- Job: keeps the eye of a lift actuator or gas strut in the middle of its pin, so that it can't wander sideways. One sits on each side of the eye.
- Datum: the middle plane of the eye. The eye is 20 mm wide and must swing freely.
- The supporting cheeks' inner faces lie 56 mm to each side. They are painted mild steel, 4 mm thick.
- The pin is 10 mm across and is drawn out sideways for service. Nothing may drop into the machine then.
- The eye loads the pin with up to 900 N across its axis. Along the pin there is only the unit's own weight on an 8° slope, a newton or two.
- Damp air, some detergent.
- 3,000 a year.

The length follows from the gap: 56 - 10 = 46 mm from cheek to eye, less 0.5 mm of play, gives 45.5 mm.

A plain tube is enough, because almost no force runs along the pin. I take 14 x 1.5 mm tube and saw it square. It is mild steel like the cheeks, so it can be welded to one of them and painted with it. It then stays put when the pin is out.

The bore is 11 mm, which leaves 0.5 mm round the pin. That has to cover paint and the pin's bending. Under 900 N the pin, held 116 mm apart, bends 900 x 116³ / (48 x 200,000 x 483) = 0.3 mm. It doesn't reach the spacer, so the weld never carries the lift's load.

The model, in build123d:

```python
"""Long spacer. Origin at its end beside the eye, 10.5 mm from the eye's middle plane; z runs along the pin to the cheek."""

from functools import cache
from build123d import *

CHEEK_T = 4
CHEEK_WIDTH = 110
WIDE_CHEEKS = 120
LINK_GAP = 1.4
LINK_WIDTH = CHEEK_WIDTH + 2 * (LINK_GAP + CHEEK_T)
EYE_WIDTH = 20
EYE_PLAY = 0.5
SPACER_TUBE = (14, 1.5)


def disc(d, at=(0, 0)):
    return Face(Wire([Edge.make_circle(d / 2, Plane((*at, 0)))]))


XY = Plane.XY


def pad(face, plane, a, b, mode=Mode.ADD):
    """Extrudes a sketch from a to b along the normal of its plane, into the piece that is being built."""
    extrude(plane.offset(a) * face, b - a, dir=plane.z_dir, mode=mode)


def sawn_tube(d, wall, length):
    with BuildPart() as p:
        pad(disc(d) - disc(d - 2 * wall), XY, 0, length)
    return p.part


SHORT_SPACER, LONG_SPACER, HINGE_SPACER = ((width - EYE_WIDTH) / 2 - CHEEK_T - EYE_PLAY for width in (CHEEK_WIDTH, WIDE_CHEEKS, LINK_WIDTH))


@cache
def make_long_spacer():
    return sawn_tube(*SPACER_TUBE, LONG_SPACER)


result = make_long_spacer()
```
